This is the dirt tub of a robot vacuum's bin. It holds 0.2 kg, and the owner should see how full it is. x aft, y right, z up from the floor, origin at the cleaner's centre.

It hangs under a shelf at z 44, whose tongue, 1.3 thick, dips 4 mm inside the rim. Two hooks carry it, x 87.5 to 95.5, tops at z 32.45, reaching in to y ±101.6. The chassis leaves x 76.8 aft, y ±106.7, widening behind x 106 to a rim of 163 radius. At z 10 to 12 its pivot blocks reach in to y ±102.3, as far aft as x 101. The bin's fascia closes the rear from z 14 up, with an inside radius of 160.7 and a notch, y ±36, that is open below and ends at z 21. Stay above z 9.

Dirt arrives from a trough, y -97.2 to 86, above z 22.7, which ends at x 80. The bristle roller ahead (axis x 50, z 25.5, radius 25.5) needs combing. A rubber strip's foot, x 79.3 to 88, y ±89, 1.8 thick, goes under the floor with 2.2 mm screws at x 84.5, y 0 and ±71. Exhaust air falls behind x 152, y ±49, and must be turned rearward above z 20. 50,000 a year; no lifters in the mould.

Seeing the dirt and surviving a drop at the waste bin both point to clear polycarbonate, moulded with walls and floor of 1.8 mm. The tub is 203 mm wide in front, flares with the bay, and is cut off square at x 152 to leave the exhaust its duct. A shelf at z 18 to 20 behind that wall turns the air rearward.

The front wall stops at z 22, just below the trough, and the mouth above it is open to the rim. Its edges lean, so the two mould halves shut there without a slide.

Below the mouth 28 comb teeth, 1.5 mm wide and 6 mm apart, reach about 0.6 mm into the bristles and strip them.

Each side has a lug about 1 mm proud: flat below, where the hook holds, and sloped above, so that pushing the tub up spreads the hooks. The slopes are formed from above, by steel that must also draw up past the wall over them. With the draft of the rest of the side, that wall would lean out by 0.11 mm between z 35 and the rim, an undercut that the mould has no lifter for. So the wall's outside over each lug is thickened, by 0.2 mm at the lug and next to nothing at the rim, and leans in.

The strip's foot lies in a recess under the floor. Its pilots are 1.85 mm, generous for a 2.2 mm screw, because polycarbonate cracks under steady hoop stress.

CAD program (CadQuery, mm):

```python
"""Bin tub."""

import math
import cadquery as cq

DRAFT, LEAST_DRAFT = 0.7, 0.55
SHUT_OFF_DRAFT = 3.2  # of an edge along which the mould's halves shut on each other
WALL = 2
ROOT = 0.5
HANDS = (-1, 1)  # left, right
BODY_R = 163
BELLY_Z = 10
RIM_Z = 19
FLOOR_Z = BELLY_Z + WALL
FLAT_REAR_R = 145
BIN_X, BIN_Y, BIN_FLARE_X, BIN_ANGLE, BIN_R = 77.1, 101.5, 103, 45.8, 160.5
BIN_BACK_X = 152
TUB_TOP_Z = 44
MOUTH_Y, MOUTH_Z = (-97.9, 86.7), (22, 56.6)
TUB_FOOT_Z = BELLY_Z - 0.6
TUB_WALL = 1.8
TUB_CORNER_R = 1.5
COMB_X, COMB_Y, DUCT_Y = 71.5, 83.5, 49
CLIP_X = (87.5, 95.5)
CLIP_Z = 32.5
LIP_X = (79.3, 88)
LIP_Y = 89
LIP_Z = 13.6
LIP_SCREWS = [(84.5, -71), (84.5, 0), (84.5, 71)]
FAN_X = 118


def polar(r, angle, centre=(0, 0)):
    return centre[0] + r * math.cos(math.radians(angle)), centre[1] + r * math.sin(math.radians(angle))


def rect(x0, x1, y0, y1, r=0):
    outline = cq.Sketch().push([((x0 + x1) / 2, (y0 + y1) / 2)]).rect(abs(x1 - x0), abs(y1 - y0)).reset()
    return outline.vertices().fillet(r).reset() if r else outline


def prism(outline, z0, z1, draft=DRAFT):
    """A solid that has this outline at z0 and narrows by the draft toward z1."""
    solid = cq.Workplane("XY").placeSketch(outline).extrude(abs(z1 - z0), taper=draft)
    return (solid if z1 > z0 else solid.mirror("XY")).translate((0, 0, z0))


def flare(x0, x1, y0, y1, z0, z1):
    """A block that has these sides at z0 and widens toward z1, as steel must that shuts on steel."""
    grown = (z1 - z0) * math.tan(math.radians(SHUT_OFF_DRAFT))
    return prism(rect(x0 - grown, x1 + grown, y0 - grown, y1 + grown), z1, z0, SHUT_OFF_DRAFT)


def blend(piece, parts, r):
    """Rounds the edges where the parts of a piece meet."""
    old = cq.Compound.makeCompound([edge for part in parts for edge in part.edges().vals()])
    return piece.edges().filter(lambda edge: cq.Vertex.makeVertex(*edge.positionAt(0.5).toTuple()).distance(old) > 1e-3).fillet(r)


def bin_outline(inset=0):
    """The bin from above: straight sides that flare to the rim, and the round cut off square at the back."""
    r, y = BIN_R - inset, BIN_Y - inset
    corner = BIN_ANGLE - math.degrees(inset / r) - 0.2
    end = math.degrees(math.acos((BIN_BACK_X - inset) / r))
    flare_x = BIN_FLARE_X + inset / 2
    wire = (
        cq.Workplane("XY")
        .moveTo(BIN_X + inset, y)
        .lineTo(BIN_X + inset, -y)
        .lineTo(flare_x, -y)
        .lineTo(*polar(r, -corner))
        .threePointArc(polar(r, -(corner + end) / 2), polar(r, -end))
        .lineTo(*polar(r, end))
        .threePointArc(polar(r, (corner + end) / 2), polar(r, corner))
        .lineTo(flare_x, y)
        .close()
    )
    return cq.Sketch().face(wire.val())


def bowl(inset):
    """The round belly, up to well over the tub."""
    x, z = FLAT_REAR_R + 1 - inset / 4, BELLY_Z + inset
    points = [(0, z), (x, z), (BODY_R + 4 - inset / 4, RIM_Z + inset), (BODY_R + 4, 60), (0, 60)]
    profile = cq.Sketch().polygon([*points, points[0]])
    if inset:
        profile = profile.vertices(cq.NearestToPointSelector((x, z, 0))).fillet(3 * inset).reset()
    return cq.Workplane("XZ").placeSketch(profile).revolve(360, (0, 0, 0), (0, 1, 0)).rotate((0, 0, 0), (0, 0, 1), 180)


def boss(d, height, r=ROOT, draft=DRAFT):
    """A post that is d across at the top, with a cove where it stands on the floor."""
    centre = (d / 2 + (height - r) * math.tan(math.radians(draft)) + r, r)
    return (
        cq.Workplane("XZ")
        .moveTo(0, -0.3)
        .lineTo(centre[0], -0.3)
        .lineTo(centre[0], 0)
        .threePointArc(polar(r, 225, centre), polar(r, 180 + draft, centre))
        .lineTo(d / 2, height)
        .lineTo(0, height)
        .close()
        .revolve(360, (0, 0, 0), (0, 1, 0))
    )


def make_bin_tub():
    wall = TUB_WALL
    tub = prism(bin_outline(), TUB_TOP_Z, BELLY_Z).intersect(bowl(0))
    for y, r in ((DUCT_Y, BIN_R), (35, BODY_R - 0.6)):  # floor of the exhaust duct
        disc = cq.Workplane("XY").circle(r).extrude(30)
        tub = tub.union(prism(rect(BIN_BACK_X - 1, 170, -y, y), RIM_Z - 1, RIM_Z + 1, 0).intersect(disc))

    sides = prism(bin_outline(wall).vertices().fillet(TUB_CORNER_R).reset(), TUB_TOP_Z, BELLY_Z)
    belly = bowl(wall)
    tub = tub.cut(blend(sides.intersect(belly), [sides, belly], wall / 2))
    tub = tub.cut(flare(COMB_X - 3, BIN_X + 3.5, MOUTH_Y[0] + 0.25, MOUTH_Y[1] - 0.25, MOUTH_Z[0], TUB_TOP_Z))

    for x0, x1, y, z0, z1 in (
        (BIN_X + 0.1, BIN_X + 1.5, COMB_Y, FLOOR_Z, MOUTH_Z[0]),
        (BIN_BACK_X - 1.2, BIN_BACK_X + 0.3, DUCT_Y + 0.3, RIM_Z + 1, TUB_TOP_Z),
    ):  # over the comb and the duct the wall leans in
        tub = tub.union(prism(rect(x0, x1, -99, 99), z0, z1, LEAST_DRAFT).intersect(flare(0, 200, -y, y, z0, z1)))
    tub = tub.edges("|Y").filter(lambda edge: abs(edge.Center().z - RIM_Z) < 1.01 and edge.Length() > 90).fillet(ROOT)

    lip = prism(rect(BIN_X + 1, LIP_X[1] + 0.3 + wall, -LIP_Y - 0.5 - wall, LIP_Y + 0.5 + wall, wall), BELLY_Z + 1, LIP_Z + wall)
    tub = blend(tub.union(lip), [tub, lip], ROOT)
    pocket = prism(rect(LIP_X[0] - 0.2, LIP_X[1] + 0.3, -LIP_Y - 0.5, LIP_Y + 0.5), BELLY_Z, LIP_Z)
    tub = tub.cut(pocket.edges("not <Z").fillet(ROOT))

    comb = (
        cq.Workplane("XZ")
        .polyline([(BIN_X + 1, FLOOR_Z), (BIN_X + 1, 17), (COMB_X + 1, 13.8), (COMB_X, 13), (COMB_X, FLOOR_Z)])
        .close()
        .extrude(90, both=True)
    )  # it reaches into the bristles
    teeth = cq.Workplane("XY", origin=(75, 0, FLOOR_Z)).rarray(1, 6, 1, 28).rect(10, 1.5).extrude(18 - FLOOR_Z, taper=1)
    tub = tub.union(teeth.intersect(comb))

    for hand in HANDS:  # lugs for the clips; their slopes are formed from above, so over them too the wall leans in
        lug = (
            cq.Workplane("YZ", origin=(CLIP_X[0], 0, 0))
            .polyline([(hand * (BIN_Y + dy), CLIP_Z + dz) for dy, dz in ((-1, 0), (0.9, 0), (0.9, 0.8), (-1, 4))])
            .close()
            .extrude(CLIP_X[1] - CLIP_X[0])
        )
        z0, z1 = CLIP_Z + 0.8, TUB_TOP_Z
        lean = prism(rect(82, 101, hand * (BIN_Y - 1), hand * (BIN_Y + 0.12)), z0, z1, LEAST_DRAFT)
        tub = tub.union(lug).union(lean.intersect(flare(CLIP_X[0] - 0.5, CLIP_X[1] + 0.5, -110, 110, z0, z1)))

    for hand in HANDS:  # feet at its front corners
        tub = tub.union(prism(rect(BIN_X + 0.8, BIN_X + 3.3, hand * 95, hand * 98), TUB_FOOT_Z, BELLY_Z + 0.5, 0))
    # the sprue is cut off level with them
    tub = tub.union(cq.Workplane("XY", origin=(FAN_X, 0, TUB_FOOT_Z)).circle(5 / 2).extrude(BELLY_Z + 0.5 - TUB_FOOT_Z))

    for x, y in LIP_SCREWS:
        tub = tub.union(boss(5, 7 - wall).translate((x, y, LIP_Z + wall)))
    # cored holes for tapping screws: d across 2 mm in, and drafted
    d = 1.85 + 2 * 2 * math.tan(math.radians(LEAST_DRAFT))  # wider, for polycarbonate
    pilots = cq.Workplane("XY", origin=(0, 0, LIP_Z)).pushPoints(LIP_SCREWS).circle(d / 2).extrude(5.8, taper=LEAST_DRAFT)
    return tub.cut(pilots)


result = make_bin_tub()
```
